- Sits on the end of a switch shaft, takes the door handle's turn and locks the door at ON.
- Datum: its rear end, on the shaft's axis; mm.
- Shaft: 6 square, sawn off plain on site, reaching 13 in. Fitters refit this part with hand tools and no drilling.
- Door plate: a 15 hole with a 10 x 23 slot across it, widened to 19 and 14 x 27 at the rear. Hole and slot run from 9 to 5 behind the datum on a door sheet 1 thick, and from 11 to 7 on one 3 thick. This part must pass at OFF and be caught after a quarter turn. It must find the hole from 8 aside.
- Handle's cup: 14.6 bore, plus a 7.8 wide channel across it, out to radius 11.5 and swung through 22°, which must stay free turn. Its floor, 17.6 forward, has a hole narrowing from 14 to 9, down to 30.5. The door may stand 4 nearer or further.
- Loads: 8.3 Nm, and 300 N on the locked door.
- 50,000 a year.

Three jobs meet here: finding the hole, driving and locking. Die-cast zinc forms point, wings and socket in one shot, and only the set screw's hole is drilled and tapped.

- **Wings:** 22 mm across and 7.5 mm thick, they pass the 10 x 23 mm slot at OFF. At ON each overlaps the 15 mm hole by 3.5 mm. In the cup they leave the 22° of free turn.
- **Drive:** 8.3 Nm at a mean radius of 9.15 mm puts 454 N on each wing. Over 3.7 x 8 mm that is 15 MPa on the cup.
- **Point:** a cone from the wings down to 2 mm. 8 mm aside, its tip still lands inside the 19 mm mouth and slides to the middle.
- **Clamp:** an M4 set screw through one wing presses on the plain bar, wherever it was sawn. To hold 300 N at a friction of 0.15 on two faces it needs 300 / 0.3 = 1000 N. This is the weak link and must be tested.
- **Core:** a 3 mm blind hole lightens the other wing.

The part in build123d (millimetres):

```python
"""Coupling head."""

from build123d import *

DRAFT = 0.5
SHUT_OFF = 3  # the lean of edges where a mould's halves shut on each other
CUT = Mode.SUBTRACT
SHAFT, SHAFT_R = 6, 0.5
HEAD_D, HEAD_L, HEAD_SOCKET, POINT_D, WING_D, WING_T, WING_L, SET_D = 14, 20, 13, 2, 22, 7.5, 8, 4


def pad(outline, z0, z1, at=((0, 0),), mode=Mode.ADD, draft=DRAFT, ease=0, lean=None):
    """Extrudes an outline from z0 to z1 at each place, with draft toward z1; ease rounds the edges there.

    lean names an axis: the two end faces along it take the shut-off angle.
    """
    way = 1 if z1 > z0 else -1
    solid = extrude(outline, abs(z1 - z0), dir=(0, 0, way), mode=Mode.PRIVATE).solid()
    if draft:
        solid = solid.draft(solid.faces().filter_by(Plane.XY, reverse=True), Plane.XY, way * draft)
    if lean:
        ends = solid.faces().sort_by(lean)
        solid = solid.draft([ends[0], ends[-1]], Plane.XY, way * SHUT_OFF)
    if ease:
        solid = solid.fillet(ease, solid.faces().sort_by(Axis.Z, reverse=way > 0)[0].edges())
    with Locations(*[(x, y, z0) for x, y in at]):
        add(solid, mode=mode)


def block(w, h, z0, z1, at=((0, 0),), mode=Mode.ADD, r=0, draft=DRAFT, ease=0, lean=None):
    """A drafted wall or pocket."""
    with BuildSketch() as outline:
        RectangleRounded(w, h, r) if r else Rectangle(w, h)
    pad(outline.sketch, z0, z1, at, mode, draft, ease, lean)


def post(d, z0, z1, at=((0, 0),), mode=Mode.ADD, draft=DRAFT, ease=0):
    """A drafted boss or hole."""
    with BuildSketch() as outline:
        Circle(d / 2)
    pad(outline.sketch, z0, z1, at, mode, draft, ease)


def head_casting():
    """Its point finds the door plate's hole; its two wings take the turn of the handle's cup and lock the door"""
    with BuildPart() as head:
        block(WING_T, WING_D + 2, 0, HEAD_L, draft=1)
        post(HEAD_D, 0, HEAD_L, draft=1)
        with BuildSketch(Plane.XZ):
            Polygon((0, 0), (WING_D / 2, 0), (WING_D / 2 - 0.2, WING_L), (POINT_D / 2, HEAD_L), (0, HEAD_L), align=None)
        revolve(mode=Mode.INTERSECT)
        block(SHAFT + 0.65, SHAFT + 0.65, 0, HEAD_SOCKET, mode=CUT, r=SHAFT_R + 0.2, draft=1.2)
        post(4, HEAD_SOCKET, HEAD_SOCKET + 2.5, mode=CUT, draft=10, ease=0.5)
        post(3, 0, WING_L, [(0, -HEAD_D / 2)], CUT, draft=2, ease=0.5)
    return head.part


with BuildPart() as head:
    add(head_casting())
    with Locations(Plane.XZ.offset(-WING_D / 2)):
        with Locations((0, WING_L / 2)):
            Cylinder(SET_D / 2, WING_D, mode=CUT)

result = head.part
```
